This gear carries drive from a track wheel to a scrubbing brush in a pool robot. It runs in open pool water, at 55 rpm, both ways. Distances out are from the chassis wall.

- Wheel gear: 44 teeth, centre 46.5 mm away, teeth from 3.5 out. The wheel's disc closes the space at 11.5.
- Brush gear: 17 teeth, centre 26.25 mm away, at 90° to the first, teeth from 2.5 to 10.5.
- Both are module 1.5, 20°, each thinned by 0.15 mm for backlash.
- It turns on a fixed plastic bush, 16 mm across at its flange and tapering evenly to 15.8 at the wall, between a thrust ring at 1.0 (16.6 to 21 mm across) and the bush's flange at 9.4. The flange is 19 mm across and 1.2 thick.

If the brush jams, each mesh sees 157 N. Sand will get in, and there is no grease. Two per robot, 120,000 a year.

The centre distances leave 18 teeth: 1.5 x (44 + 18) / 2 = 46.5 mm. Acetal suits a gear that runs wet without grease, since it hardly swells, and moulding gives the teeth without cutting.

The teeth run from 2.5 to 10.5 mm, 1 mm short of the wheel's disc, and overlap the wheel gear by 7 mm. In a jam the root stress is 157 / (7 x 1.5 x 0.26) = 58 MPa, which acetal takes for a moment but not all day: it yields at about 65 MPa. The tooth roots have a radius of 0.8 mm, because a jam could start a crack in a sharp corner. The usual factor for 18 teeth is 0.31, but these flanks run straight toward the centre below the involute, which leaves a thinner root: 2.4 mm at its weakest, 2.7 mm below the force on the tip. With a radius of 0.4 mm the factor would be 0.225 and the stress 66 MPa, with nothing to spare. The tips of both other gears clear the rounding, though on the side where the teeth press together by only about 0.06 mm.

In one direction the two tooth forces add up to about 300 N on the bush. The bore therefore bears over 7.9 mm, right under the teeth, so that the gear doesn't tip: 300 / (16 x 7.9) = 2.4 MPa. A recess 19.6 mm wide takes the bush's flange and leaves 1.8 mm under the tooth roots. End play is 0.5 mm.

The part in build123d (millimetres):

```python
"""Brush idler."""

import math
from functools import cache
from build123d import *

DRAFT = 0.7
MODULE, BACKLASH = 1.5, 0.3
ROOT_R = 0.8  # rounds the tooth roots, where a jam could start a crack
BRUSH_IDLER_TEETH = 18
GEAR_FROM, GEAR_TO = 2.5, 10.5
JOURNAL_D = 16
HUB_FROM = 1.25
HUB_TO = 9.15


def tan(degrees):
    return math.tan(math.radians(degrees))


def polar(r, degrees, at=(0, 0)):
    return at[0] + r * math.cos(math.radians(degrees)), at[1] + r * math.sin(math.radians(degrees))


def cone(d, z0, z1, at=(0, 0), draft=DRAFT, on=Plane.XY):
    """A boss or hole, d across at z0 and narrowing toward z1 by the draft."""
    h, base = abs(z1 - z0), Plane((*at, z0), x_dir=(1, 0, 0), z_dir=(0, 0, z1 - z0))
    return on.location * (Solid.make_cone(d / 2, d / 2 - h * tan(draft), h, base) if draft else Solid.make_cylinder(d / 2, h, base))


def rod(d, z0, z1, at=(0, 0), on=Plane.XY):
    return cone(d, z0, z1, at, 0, on)


def block(x0, x1, y0, y1, z0, z1):
    return Solid.make_box(abs(x1 - x0), abs(y1 - y0), abs(z1 - z0), Plane((min(x0, x1), min(y0, y1), min(z0, z1))))


def around(shape, count, start=0.0):
    return [Rot(0, 0, start + 360 * k / count) * shape for k in range(count)]


SUBTRACT = Mode.SUBTRACT


def pitch_r(teeth):
    return MODULE * teeth / 2


def toothed(teeth, z0=GEAR_FROM, z1=GEAR_TO):
    """Involute teeth of 20 degrees, one of them on +X."""
    r = pitch_r(teeth)
    base, root, tip = r * math.cos(math.radians(20)), r - 1.25 * MODULE, r + MODULE
    involute = lambda radius: math.degrees(math.tan(a := math.acos(min(base / radius, 1))) - a)
    half = lambda radius: 90 / teeth - math.degrees(BACKLASH / 4 / r) + involute(r) - involute(radius)
    start, edges = max(base, root + 0.3), []
    for k in range(teeth):
        up, down = ([polar(q, 360 * k / teeth + s * half(q)) for q in (root, start, (2 * start + tip) / 3, tip)] for s in (-1, 1))
        edges += [Edge.make_line(*up[:2]), Edge.make_three_point_arc(*up[1:]), Edge.make_line(up[3], down[3]), Edge.make_three_point_arc(*down[:0:-1]), Edge.make_line(down[1], down[0])]
        edges.append(Edge.make_line(down[0], polar(root, 360 * (k + 1) / teeth - half(root))))
    return Solid.extrude(Face(Pos(0, 0, z0) * Wire(edges)), (0, 0, z1 - z0))


def idler(teeth):
    """The hub reaches under the teeth, so that their load does not cock the gear."""
    bore, rim = JOURNAL_D + 0.15, pitch_r(teeth) - 1.25 * MODULE - 2.8
    with BuildPart() as gear:
        add(toothed(teeth))
        roots = [e for e in gear.edges().filter_by(Axis.Z) if math.hypot(e.center().X, e.center().Y) < pitch_r(teeth) - MODULE]
        fillet(roots, ROOT_R)
        if rim > bore:
            add(cone(2 * rim, GEAR_TO, GEAR_FROM + 3, draft=2), mode=SUBTRACT)
            add(around(block(bore / 2 + 1, rim + 1, -1, 1, GEAR_FROM + 2, GEAR_FROM + 5.8), 8))
        add([cone(bore + 5.4, GEAR_FROM, end) for end in (HUB_FROM, HUB_TO)])
        add([cone(bore, HUB_FROM, GEAR_TO, draft=-0.55), rod(JOURNAL_D + 3.6, HUB_TO, GEAR_TO)], mode=SUBTRACT)
    return gear.part


@cache
def make_brush_idler():
    return idler(BRUSH_IDLER_TEETH)


result = make_brush_idler()
```
